- Holds one end of the gas strut that lifts a centrifuge's lid. One piece sits on the base, one hangs under the lid's plate.
- Strut eye: 6 mm thick, its centre 21 mm off the mounting face. It turns on a shoulder screw with a 6 mm shoulder, 6.4 mm long, and an M5 thread.
- Mounting faces: each has two M5 threads, 14 mm apart, in a row parallel to the strut's plane and 11.8 mm beside it.
- With the lid shut, the upper piece dips through a slot in the deck. The slot ends 11 mm from the strut's plane, on the side away from the M5 row.
- Worst load: the strut is also the lid's stop. A 70 N push on the open lid pulls it with 70 × 414 / 32 = 906 N, mostly straight off the base.
- Indoors, dry.
- 6,000 a year.

A plain angle does this job at both ends, so one part serves base and lid. It is laser-cut from 5 mm S235, bent once and zinc-plated.

The foot reaches under the strut to the two screws. The pull acts 11.8 mm beside them and bends the foot most across its 5.5 mm holes, where 17 mm of width is left: 906 × 11.8 / (17 × 5² / 6) = 151 MPa, against a yield of 235 MPa. In 3 mm sheet it would be 419 MPa, and the foot would bend.

The upright stands 3.2 mm from the strut's plane, which leaves the eye 0.2 mm of side play. Its far face is then 8.2 mm from that plane, so it passes the deck's slot with 2.8 mm to spare. Its 5 mm also hold the shoulder screw's M5 thread directly, without a nut.

The part is 28 mm wide, which leaves about 4 mm of steel outside each foot hole. The upright's top corners are cut off by 5 mm.

CAD program (build123d, mm):

```python
"""Strut bracket. The mounting face is z = 0, and the strut's plane is y = -3.2."""

from build123d import *

SIDES = (-1, 1)
CLEAR = {3: 3.4, 4: 4.5, 5: 5.5, 6: 6.6}


def mirrored(points):
    return [(s * x, y) for x, y in points for s in SIDES]


SHEET, BEND_R = 1.5, 1.5
BRACKET_H = 21
BRACKET_T = 5
BRACKET_HOLES = mirrored([(7, -15)])


def strip(points, t=SHEET, r=BEND_R):
    """The section of bent sheet along its middle line."""
    with BuildSketch() as s:
        with BuildLine():
            FilletPolyline(*points, radius=r + t / 2)
        trace(line_width=t)
    return s.sketch


def prism(face, plane, start, end):
    with BuildPart() as p:
        with BuildSketch(plane.offset(start)):
            add(face)
        extrude(amount=end - start, dir=plane.z_dir)
    return p.part


def facing(point, way):
    return Location(Plane(point, z_dir=way))


t = BRACKET_T
with BuildPart() as p:
    add(prism(strip([(-24, t / 2), (t / 2, t / 2), (t / 2, BRACKET_H + 8)], t, t), Plane.YZ, -14, 14))
    chamfer(p.edges().filter_by(Axis.Y).group_by(Axis.Z)[-1], 5)
    with Locations(*BRACKET_HOLES):
        Hole(CLEAR[5] / 2)
    with Locations(facing((0, 0, BRACKET_H), (0, 1, 0))):
        Hole(2.5)

result = p.part
```
